Cover for the wheel motor that sticks out of a rover's leg, close to the ground.

- Datum: the upright edge of the leg's two plates, at the height of the wheel axle.
- The plates are 50 mm apart inside. Each has 3.4 mm holes 7 mm in from the edge, 29 mm above and below the axle. The edges are upright from 43 mm below the axle to 40 mm above it, and slope outward from there.
- The motor is 42 mm across, lies on the axle's line and ends 87 mm out from the edge.
- Three leads of 6, 3.5 and 3 mm come down from above, near the motor's outer end.
- A separate round lid, 92 mm across and 2.1 mm thick, closes the outer end. Its two 3.4 mm holes lie 40 mm above and 12 mm to one side of the axle, and opposite.
- The rover's body passes 104 mm out from the edge.
- Stones, sand, sun.
- Four a year.

The cover is a printed ASA drum: the quantity is small, and the material stands sun and knocks. It takes the lid's 92 mm diameter and has a 2.1 mm wall, of which a shallow decorative groove, 41 mm out, leaves 1.5 mm. That leaves about 23 mm round the motor, in which the leads can bend.

The inner end is a 2.4 mm floor with a 44 mm hole, so it sits against the plates' edges and clears the motor by 1 mm all round. Where the edges begin to slope outward, 40 mm above the axle, the drum is only 45 mm wide and passes between the plates. Two lugs, 49.8 mm wide, reach in between the plates. Tapping screws enter them from both sides through the existing holes, so no bracket is needed.

The drum ends 88.9 mm out. With the lid on, 1.9 mm remains beyond the motor, and the lid's outer face at 91 mm stays clear of the body. Two bosses inside the wall take the lid's screws.

A 10 mm hole in the top, near the outer end, lets the three leads in together. They fill only 45 of its 79 mm², so sand would fall in round them, and more would get in through the 1 mm gap round the motor. Neutral-cure silicone, which gives off no acid to attack the motor and its leads, therefore closes both gaps. It is run in through the open outer end once the cover is screwed on and the leads are in place, with a nozzle at least 90 mm long, as the floor lies 86.5 mm down. It cures before the lid goes on, and has to be cut if the cover is to come off again.

CAD program (OpenSCAD, mm):

```openscad
// Motor cover.

$fn = 96;

BOX = 50;
COVER_D = 92;
COVER_FROM = 86;
COVER_TO = 177;
CAP_T = 2.1;
CAP_SCREWS = [[-40, 12], [40, -12]];
COVER_SCREWS = [[79, -29], [79, 29]];
PILOT = 2.3;  // for tapping screws 2.9 in printed pieces
eps = 0.01;

seam = COVER_TO - 50;
top = COVER_TO - CAP_T;


module centred(w, h, r) {
    offset(r = r) offset(delta = -r) square([w, h], center = true);
}

// A turned outline as points [diameter, z].
module turned(profile) {
    rotate_extrude($fn = 192)
        polygon([for (p = profile) [p[0] / 2, p[1]]]);
}

// z runs outward along the axle, and x down; the edge of the leg plates lies at z = 86, and two lugs reach between them.
module motor_cover() {
    difference() {
        union() {
            turned([
                [44, COVER_FROM], [COVER_D, COVER_FROM],
                [COVER_D, seam - 0.6], [COVER_D - 1.2, seam], [COVER_D, seam + 0.6],
                [COVER_D, top], [COVER_D - 4.2, top],
                [COVER_D - 4.2, COVER_FROM + 2.4], [44, COVER_FROM + 2.4]
            ]);
            for (s = COVER_SCREWS)
                translate([s[1], 0, COVER_FROM - 11.5])
                    linear_extrude(11.5 + eps) centred(9, BOX - 0.2, 1);
            for (p = CAP_SCREWS)
                translate([p[0], p[1], top - 12]) cylinder(d = 7, h = 12);
        }
        for (p = CAP_SCREWS)
            translate([p[0], p[1], top - 12 - eps]) cylinder(d = PILOT, h = 12 + 2 * eps);
        for (side = [-1, 1], s = COVER_SCREWS)
            translate([s[1], side * (BOX / 2 - 12), s[0]])
                rotate([-side * 90, 0, 0]) cylinder(d = PILOT, h = 12);
        // for the leads; silicone closes the rest of it, and the gap round the motor
        translate([0, 0, COVER_TO - 16])
            rotate([0, -90, 0]) cylinder(d = 10, h = COVER_D);
    }
}

motor_cover();
```
